Design the wall between the gears and the mainspring of a small clockwork motor. Origin: the winding axis, x rearward, y up; z runs along it toward the knob.

The ABS gear case ends at z −1.7 and the ABS spring case starts at z 0.9. Both are 28.9 × 16.8 outside, from x −8 and y −8.1, with 1.1 walls. Their front bows out by 1.1, their underside rises at 24° from x 10.4, their upper rear corner is bevelled by 2.4, and all corners are rounded to 1.6. Both have six-sided sockets, 1.1 across flats, at (−5.3, 6.9), (−5.3, −6.5) and (19.4, −0.2). The gear case's top has a notch 4.9 wide and 1.8 deep at x 11.4.

Journals of 1.2 turn at (7.87, 1.46), (13.92, −0.62), (13.75, 4.27) and (17.88, 2.77), and a 1.5 axle at (9.6, −4.7). Their shoulders reach z −0.35. A 4.8 drum passes through at the origin, carried elsewhere. The largest tooth load is 2.9 N. The train is greased. Yearly need: 300,000.

The shaft centres set the meshes, so all the holes belong in one moulding, with their pins in one mould half. ABS matches the two cases.

The wall is 1.1 thick, from z −0.2 to 0.9, which leaves the shoulders 0.15 of play. A rim 1.5 deep on the gear side meets the gear case. Journals run in 1.3 holes and the axle in 1.6, right through, with lead-ins for blind assembly. The drum gets a 5.2 hole, so it never rubs.

Three round pins of 1.15 stand out 2.8 on each side. They bite 0.025 into each of the sockets' flats. That displaces 0.034 mm² of each section, for which the corners have 0.043. Pins of 1.2 would bite 0.05 and displace 0.097 mm², but the corners would have room for only 0.014; the rest would stretch the sockets' bosses, which might split. The pins' 0.9 tapered noses find the sockets first. A tongue 4.5 wide enters the gear case's notch.

CAD program (build123d, mm):

```python
"""Partition. The winding axis, which is the brief's origin, stands here at WINDER, x -8.9 and y 12.2; z is the brief's."""

import math
from build123d import *

RUN = 0.1  # bearings of the clockwork over their shafts
GAP = 0.2  # between pieces that slide past each other
LEAD_IN, MOUTH = 0.25, 0.2  # on pins and hubs, and on bearings and journals
RIM_Z = 3.0
PLATE = 1.1
DECK_Z = RIM_Z + PLATE
SHAFT_D = 1.5
WHEEL_D = 15.0
WINDER = Vector(-8.9, 12.2)
AXLE = Vector(0.7, WHEEL_D / 2)
MODULE = 0.4
FINE_MODULE = 0.35
CLUTCH_TEETH, MIDDLE_TEETH, THIRD_TEETH, PINION_TEETH = 32, 24, 20, 8
THIRD_ANGLE, ESCAPE_ANGLE, ROCKER_ANGLE = -19, 92, -20  # each shaft as seen from the one before
JOURNAL_D = 1.2
ROCKER_REACH = 4.4
ARBOR_D = 4.8
CASE_WALL = 1.1
CASE_CORNER = 1.6
ROOM_CORNER = 0.3
CASE_FRONT, CASE_FRONT_CORNER, CASE_REAR, CASE_TOP = -16.9, -15.8, 12.0, 20.9
CASE_RAMP_X, CASE_RAMP_ANGLE, CASE_BEVEL = 1.5, 24, 2.4  # the underside rises toward the rear
GEAR_JOINT, SPRING_JOINT, PARTITION = -1.7, 0.9, 1.1
TONGUE_X, TONGUE_WIDTH, TONGUE_LENGTH = 2.5, 4.5, 1.6  # of the partition, let into the top of the gear case
CASE_PINS, PIN_D, PIN_LENGTH, PIN_NOSE, PIN_BOSS_D = [(-14.2, 19.1), (-14.2, 5.7), (10.5, 12.0)], 1.15, 2.8, 0.9, 2.9  # the sockets' corners take what the pins displace
CEILING = SPRING_JOINT - PARTITION


def polar(r, degrees):
    return Vector(r * math.cos(math.radians(degrees)), r * math.sin(math.radians(degrees)))


def bearing(way):
    return math.degrees(math.atan2(way.Y, way.X))


def centres(wheel, module=MODULE):
    return module * (wheel + PINION_TEETH) / 2


FIRST_MESH, AXLE_MESH, SPAN = centres(CLUTCH_TEETH), centres(MIDDLE_TEETH), (AXLE - WINDER).length
MIDDLE_ANGLE = bearing(AXLE - WINDER) + math.degrees(math.acos((FIRST_MESH**2 + SPAN**2 - AXLE_MESH**2) / (2 * FIRST_MESH * SPAN)))
MIDDLE = WINDER + polar(FIRST_MESH, MIDDLE_ANGLE)
THIRD = MIDDLE + polar(AXLE_MESH, THIRD_ANGLE)
ESCAPE = THIRD + polar(centres(THIRD_TEETH, FINE_MODULE), ESCAPE_ANGLE)
ROCKER = ESCAPE + polar(ROCKER_REACH, ROCKER_ANGLE)


def peg(d, length, lead_in=LEAD_IN, nose=None):
    """A pin on z = 0 with a lead-in at its tip, which may be drawn out to a long nose."""
    with BuildPart() as pin:
        with BuildSketch(Plane.XZ):
            Polygon((0, 0), (d / 2, 0), (d / 2, length - (nose or lead_in)), (d / 2 - lead_in, length), (0, length), align=None)
        revolve(axis=Axis.Z)
    return pin.part


def bore(d, mouth, end, lead_in=LEAD_IN, taper=0):
    """A hole along z with a lead-in at its mouth."""
    r, way, narrower = d / 2, math.copysign(1, end - mouth), abs(end - mouth) * math.tan(math.radians(taper))
    with BuildPart() as hole:
        with BuildSketch(Plane.XZ):
            Polygon((0, mouth), (r + lead_in, mouth), (r, mouth + way * lead_in), (r - narrower, end), (0, end), align=None)
        revolve(axis=Axis.Z)
    return hole.part


def ramp_z(x):
    return DECK_Z + (x - CASE_RAMP_X) * math.tan(math.radians(CASE_RAMP_ANGLE))


def case_outline(inward=0.0):
    with BuildSketch() as outline:
        with BuildLine():
            low, high = (CASE_FRONT_CORNER, DECK_Z), (CASE_FRONT_CORNER, CASE_TOP)
            Polyline(low, (CASE_RAMP_X, DECK_Z), (CASE_REAR, ramp_z(CASE_REAR)), (CASE_REAR, CASE_TOP - CASE_BEVEL), (CASE_REAR - CASE_BEVEL, CASE_TOP), high)
            ThreePointArc(high, (CASE_FRONT, (DECK_Z + CASE_TOP) / 2), low)
        make_face()
        fillet(outline.vertices(), CASE_CORNER)
        if inward:
            offset(amount=-inward)
    return outline.sketch


def gear_room():
    with BuildSketch() as room:
        add(case_outline(CASE_WALL))
        with Locations(*CASE_PINS):
            Circle(PIN_BOSS_D / 2, mode=Mode.SUBTRACT)
        fillet([v for v in room.vertices() if any(abs(math.dist((v.X, v.Y), pin) - PIN_BOSS_D / 2) < 0.01 for pin in CASE_PINS)], ROOM_CORNER)
    return room.sketch


def bearings(mouth, end, winder_d, axle_d=SHAFT_D + RUN, train=True):
    with BuildPart() as holes:
        for at, d in [(WINDER, winder_d), (AXLE, axle_d)] + [(at, JOURNAL_D + RUN) for at in (MIDDLE, THIRD, ESCAPE, ROCKER) if train]:
            with Locations(at):
                add(bore(d, mouth, end, MOUTH))
    return holes.part


def tongue(gap=0.0):
    """The partition's tongue, or its notch with that gap round it."""
    with BuildPart() as lug:
        with BuildSketch(Plane.XY.offset(GEAR_JOINT)):
            with Locations((TONGUE_X, CASE_TOP - CASE_WALL / 2)):
                Rectangle(TONGUE_WIDTH + 2 * gap, CASE_WALL + 4 * gap)
        extrude(amount=-TONGUE_LENGTH - gap, taper=3)
    return lug.part


with BuildPart() as partition:
    with BuildSketch(Plane.XY.offset(GEAR_JOINT)):
        add(case_outline())
    extrude(amount=SPRING_JOINT - GEAR_JOINT)
    with BuildSketch(Plane.XY.offset(GEAR_JOINT)):
        add(gear_room())
    extrude(amount=CEILING - GEAR_JOINT, mode=Mode.SUBTRACT)
    add(bearings(CEILING, SPRING_JOINT, ARBOR_D + 2 * GAP), mode=Mode.SUBTRACT)
    with Locations(*[(x, y, SPRING_JOINT) for x, y in CASE_PINS], *[Location((x, y, GEAR_JOINT), (180, 0, 0)) for x, y in CASE_PINS]):
        add(peg(PIN_D, PIN_LENGTH, nose=PIN_NOSE))
    add(tongue())

result = partition.part
```
